This lid covers a round, single-use laboratory dish holding gel samples. It must lift off with one hand without taking the dish along, fit at any angle, let air in slowly and keep falling dust out.

Measure from the dish's rim, which is 88 mm outside with a flat top from radius 43.45 to 44 mm. The dish's wall narrows downwards by 2 degrees a side. Grippers need the wall free from 8 mm below the rim. Above the rim there is 4 mm of room.

ISO 24998 asks for 92.5 ± 1 mm outside, 6 to 10.5 mm of height, and 1 to 3 mm more inside than the dish.

Another dish stands on top, on a foot 87.0 mm outside with three air notches. Hold it within 0.3 mm a side, without suction. A stack presses with 5 N. A 60 mm suction cup takes the middle of the top.

Samples are read through it, at 4 to 60 °C, after 25 kGy. Yearly need: 10 million.

A catch would lift the dish, so weight alone holds this lid: 7 g, or 0.07 N. It is injection moulded in clear medical polystyrene, 0.75 mm thick, with 2 degrees of draft on the skirt.

Three lugs under the ceiling rest on the rim and leave a slit of 0.25 mm. Three always touch. Air must rise inside the skirt to reach the slit, while dust falls past outside. Each lug ramps into the ceiling towards the middle, so it cannot hook outside the rim.

The skirt reaches 7 mm below the rim. It is 90.5 mm inside at the mouth and leaves 1.0 mm a side at the rim. A band stiffens the mouth, and a 0.5 mm rounding inside guides it on.

On top, a ring 87.6 mm inside and 0.6 mm high locates the next dish and leaves the middle flat. Its five gaps, 7.8 mm wide at the top, let air in, and one hides the gate.

Sag between the lugs under a full stack is still to be tested.

CAD program (FreeCAD, mm):

```python
"""Lid, mouth down: z = 0 is the mouth of the skirt, and the dish's rim meets the lugs at z = 7."""

from math import radians, tan

import FreeCAD as App
import Part
from FreeCAD import Vector

WALL = 0.75
DRAFT = 2
CORNER_R = 0.4
EDGE_R = 0.2
RING_DRAFT = 10  # flanks of the stacking ring, its gaps and the lugs
BASE_D = 88
BASE_H = 14
LID_D = 92.5
LID_H = 8
BAND_H = 1.5
BAND_STEP = 0.25
LEAD_IN = 0.5  # rounds the inside of the mouth
RING_H = 0.6
RING_W = 1
RING_PLAY = 0.3  # a side, round the foot of the next dish
GAPS = 5  # let air in between stacked dishes, and the first hides the gate
GAP_W = 8
GAP_ANGLE = 108
LUGS = 3
LUG_H = 0.25  # the vent slit over the rim
LUG_W = 1.5
LUG_L = 3.5  # the flat, which stays over the rim with the lid 2 aside
LUG_RAMP = 2  # runs out into the ceiling, so that no lug hooks outside the rim
TAPER = tan(radians(DRAFT))
RING_TAPER = tan(radians(RING_DRAFT))
BASE_R = BASE_D / 2
FOOT_R = BASE_R - BASE_H * TAPER
LID_R = LID_D / 2
SKIRT_R = LID_R - BAND_STEP
CEILING = LID_H - WALL
CEILING_R = SKIRT_R - WALL - CEILING * TAPER
RING_R = FOOT_R + RING_PLAY
AXIS = Vector(0, 0, 1)


def level(shape, z):
    """The edges that lie flat at height z, shortest first."""
    return sorted((e for e in shape.Edges if abs(e.CenterOfMass.z - z) < 0.01), key=lambda e: e.Length)


def revolved(points):
    """The solid that a profile of (radius, height) points sweeps round the axis."""
    corners = [Vector(r, 0, z) for r, z in points]
    return Part.Face(Part.makePolygon(corners + corners[:1])).revolve(Vector(), AXIS, 360)


def rectangle(length, width, z):
    """A wire at height z that runs from x = 0 inward, centred on y."""
    corners = [Vector(-length, -width / 2, z), Vector(0, -width / 2, z),
               Vector(0, width / 2, z), Vector(-length, width / 2, z)]
    return Part.makePolygon(corners + corners[:1])


def polar(shape, radius, count, start=0):
    """Copies of a shape, evenly spaced round the axis."""
    moved = shape.translated(Vector(radius, 0, 0))
    return [moved.rotated(Vector(), AXIS, start + i * 360 / count) for i in range(count)]


def air_gap(width, depth):
    """What a gap takes out of a ring that runs along y and stands on z = 0: sloped ends with rounded roots."""
    x = -2 * RING_W
    top = width / 2 - depth * RING_TAPER
    root = top - depth * RING_TAPER
    corners = [Vector(x, -root, 0), Vector(x, root, 0), Vector(x, top, depth), Vector(x, -top, depth)]
    gap = Part.Face(Part.makePolygon(corners + corners[:1])).extrude(Vector(4 * RING_W, 0, 0))
    return gap.makeFillet(EDGE_R, level(gap, 0)[:2])


gap = air_gap(GAP_W, RING_H).translated(Vector(0, 0, LID_H))
lug = Part.makeLoft([
    rectangle(LUG_L, LUG_W, CEILING - LUG_H),
    rectangle(LUG_L + LUG_RAMP, LUG_W + 2 * LUG_H * RING_TAPER, CEILING),
], True, True)

# Top and skirt, with a stiffening band round the mouth
lid = revolved([
    (0, CEILING), (CEILING_R, CEILING), (SKIRT_R - WALL, 0), (LID_R, 0),
    (LID_R - BAND_H * TAPER, BAND_H), (SKIRT_R - (BAND_H + BAND_STEP) * TAPER, BAND_H + BAND_STEP),
    (SKIRT_R - LID_H * TAPER, LID_H), (0, LID_H),
])
lid = lid.makeFillet(CORNER_R, level(lid, LID_H) + level(lid, CEILING))
lid = lid.makeFillet(EDGE_R, level(lid, BAND_H + BAND_STEP))
lid = lid.makeFillet(LEAD_IN, level(lid, 0)[:1])

# Vent lugs, which rest on the base's rim
lid = lid.fuse(polar(lug, CEILING_R + WALL / 3, LUGS)).removeSplitter()

# Stacking ring, which takes the foot of the next dish, and its air gaps
ring = revolved([
    (RING_R, LID_H), (RING_R + RING_W, LID_H),
    (RING_R + RING_W - RING_H * RING_TAPER, LID_H + RING_H), (RING_R + RING_H * RING_TAPER, LID_H + RING_H),
])
ring = ring.rotated(Vector(), AXIS, GAP_ANGLE)  # puts the seam in the first gap
lid = lid.fuse(ring).removeSplitter()
lid = lid.makeFillet(EDGE_R, level(lid, LID_H + RING_H) + level(lid, LID_H)[:2])
lid = lid.cut(polar(gap, RING_R, GAPS, GAP_ANGLE)).removeSplitter()

result = lid
Part.show(result)
```
